- Job: join an upright and a level tube at the top corner of a hoop that carries a drone's cargo winch.
- Both tubes are aluminium, 28 mm outside with a 25.2 mm bore. Their axes cross at 90 degrees, and each tube stops 30 mm short of the crossing.
- Both bores are free for 120 mm from their ends.
- The corner bends with up to 10 N m when the winch is loaded.
- It stays in view and gets rain, fertiliser and knocks from handling.
- Needed: 480 a year.

The tubes end 30 mm from the crossing of their axes, so a bend of 30 mm radius fills the corner exactly. That is tight for a 25 mm tube: the outside stretches by about 12.5 / 30 = 42%. Annealed 304 stainless can take this, while common aluminium tube would crack. It also needs no paint against fertiliser. The tube is bent over a mandrel to keep it round.

An outside diameter of 25 mm leaves 0.1 mm a side for adhesive in the 25.2 mm bores. A straight end of 40 mm on each side gives the bond a length of 1.6 diameters. The wall is 1.5 mm; 10 N m on a section modulus of 614 mm3 gives 16 MPa, so bending, not strength, sets it.

CAD program (OpenSCAD, mm):

```openscad
// Hoop elbow.

$fn = 192;

ELBOW_D = 25;
ELBOW_WALL = 1.5;
ELBOW_R = 30;
ELBOW_LEG = 40;
eps = 0.01;

// The corner is at the origin, the legs run to -z and -x
module bent_rod(r, d, leg, extra = 0) {
    translate([0, 0, -r - leg - extra])
        cylinder(d = d, h = leg + extra + eps);

    translate([-r, 0, -r])
        rotate([90, 0, 0])
            rotate_extrude(angle = 90)
                translate([r, 0])
                    circle(d = d);

    translate([-r + eps, 0, 0])
        rotate([0, -90, 0])
            cylinder(d = d, h = leg + extra + eps);
}

module bent_tube(r, d, wall, leg) {
    difference() {
        bent_rod(r, d, leg);
        bent_rod(r, d - 2 * wall, leg, extra = 1);
    }
}

bent_tube(ELBOW_R, ELBOW_D, ELBOW_WALL, ELBOW_LEG);
```
